A toy quadcopter holds its height by a barometer on its control board. Gusts from the rotors would upset the reading, so the sensor sits under a small breathing cover. This piece surrounds the sensor and carries that cover.

- The sensor's package lies within a 2.8 mm square and is up to 0.8 mm high. Its centre is the datum.
- The board's edge runs 3.4 mm to one side of it. A screw post 3 mm across stands 6.4 mm away along the edge.
- The cover is 6 x 6 mm and must not press on the sensor.
- Slow pressure changes must get through, and quick gusts must not.
- It is placed by hand and has to stay on in a crash. The load is only its own weight and the cover's.
- 100,000 a year.

The collar must slow the air without sealing it off, which open-cell foam does. A moulded frame would need vents and a separate way of fixing it.

It is a 6 x 6 mm square, 1 mm thick, so it matches the cover and keeps it 0.2 mm above the tallest sensor. The 3.2 mm window clears the package by 0.2 mm a side and leaves walls 1.4 mm wide to filter the air and take adhesive. The outer edge stays 0.4 mm inside the board's edge.

The foam comes with adhesive on both faces, so one press by hand fixes the collar to the board and a second fixes the cover to the collar. A die machined from solid steel cuts the outline and the window in one stroke. Steel rule, about 0.7 mm thick, would leave only 0.7 mm of die board between the two cuts. Corners are rounded to 0.5 mm.

CAD program (build123d, mm):

```python
"""Barometer collar. Open-cell foam that surrounds the barometer and carries its cover"""

from build123d import *

PAD = 6
PAD_WINDOW = 3.2
PAD_T = 1
PAD_CORNER = 0.5

with BuildPart() as collar:
    with BuildSketch():
        RectangleRounded(PAD, PAD, PAD_CORNER)
        RectangleRounded(PAD_WINDOW, PAD_WINDOW, PAD_CORNER, mode=Mode.SUBTRACT)
    extrude(amount=PAD_T)

result = collar.part
```
